The rectangular base of an 80 kg driverless mower needs a cross-member that serves at both its front and its rear. Measured from its middle, two lengthwise members, 40 × 40 mm, butt against its inner face at ±340 mm, each with an M8 thread 25 mm deep in its centre; its ends finish flush with their outer sides, 720 mm apart. M6 fittings go on every long face: a floor on top at ±235 mm, sensors below at ±38 and 195 mm, hood hinges outside at ±98 and ±168 mm, and hangers inside at ±25 mm (rear) and at 183 and 207 mm (front). These places will shift as sensors change. A 6 mm latch pin must also enter the rear one's outer face, 1 mm above mid-height. It lives outdoors, may be pressed with 500 N at its middle, and 100 are needed a year.

Fittings on four faces, at places that will move, call for a slot along each face rather than drilled holes. I saw the rail from 40 × 40 mm T-slot profile in 6063-T6, 720 mm long. The 8.5 mm slots take M6 slot nuts anywhere, and the 6 mm latch pin enters one of them even 1 mm off centre.

Only the two corner joints need machining. At ±340 mm an 8.5 mm hole runs through to the side member's thread. From the outer face it is opened to 15 mm, 12.2 mm deep, so that the screw's head bears on the core and not on the slot's 4.5 mm lips. An M8 × 50 screw then reaches 22 mm into the 25 mm thread.

With 500 N at the middle of a 680 mm span the moment is 85 N m. The section's modulus is about 5,200 mm³, which gives 16 MPa, far below yield.

The model, in FreeCAD:

```python
"""End rail."""

import math

import FreeCAD as App
import Part
from FreeCAD import Vector

FRAME_W = 720
RAIL, SLOT_W, SLOT_LIP, SLOT_DEEP, RAIL_CORE = 40, 8.5, 4.5, 12.2, 6.8  # T-slot profile 40 x 40, slot 8
RAIL_R, RAIL_VOID, RAIL_VOID_AT = 3, 5, 16
SIDE_Y = (FRAME_W - RAIL) / 2
FRAME_SCREW_SINK = 15  # the corner screws bear on the profile's core, not on its lips
X = Vector(1, 0, 0)
Y = Vector(0, 1, 0)


RAIL_SLOT = [(SLOT_W / 2, RAIL / 2), (SLOT_W / 2, RAIL / 2 - SLOT_LIP), (12, RAIL / 2 - SLOT_LIP), (12, 13.6), (6.2, RAIL / 2 - SLOT_DEEP)]


def rounded_square(size, radius, y=0, z=0):
    """A square face in the YZ plane with rounded corners, centred on (y, z)."""
    h = size / 2
    k = h - radius
    m = k + radius * math.sqrt(0.5)
    edges = []
    for i in range(4):
        side = Part.LineSegment(Vector(0, h, -k), Vector(0, h, k)).toShape()
        corner = Part.Arc(Vector(0, h, k), Vector(0, m, m), Vector(0, k, h)).toShape()
        edges += [e.rotated(Vector(0, 0, 0), X, 90 * i) for e in (side, corner)]
    return Part.Face(Part.Wire(edges)).translated(Vector(0, y, z))


def rail_section():
    points = [Vector(0, u, v) for u, v in RAIL_SLOT[::-1] + [(-u, v) for u, v in RAIL_SLOT]]
    slot = Part.Face(Part.makePolygon(points + points[:1]))
    cuts = [slot.rotated(Vector(0, 0, 0), X, 90 * i) for i in range(4)]
    cuts.append(Part.Face(Part.Wire(Part.makeCircle(RAIL_CORE / 2, Vector(0, 0, 0), X))))
    for y in (-RAIL_VOID_AT, RAIL_VOID_AT):
        for z in (-RAIL_VOID_AT, RAIL_VOID_AT):
            cuts.append(rounded_square(RAIL_VOID, RAIL_R / 2, y, z))
    profile = rounded_square(RAIL, RAIL_R)
    for c in cuts:
        profile = profile.cut(c)
    return profile.Faces[0]


length = FRAME_W
cross_holes = [-SIDE_Y, SIDE_Y]

part = rail_section().translated(X * (-length / 2)).extrude(X * length)
reach = RAIL / 4  # the holes run out inside the slots, which are as wide at the lips
for x in cross_holes:
    part = part.cut(Part.makeCylinder(SLOT_W / 2, 2 * reach, Vector(x, -reach, 0), Y))
    part = part.cut(Part.makeCylinder(FRAME_SCREW_SINK / 2, SLOT_DEEP, Vector(x, -RAIL / 2, 0), Y))

result = part.removeSplitter()
Part.show(result)
```
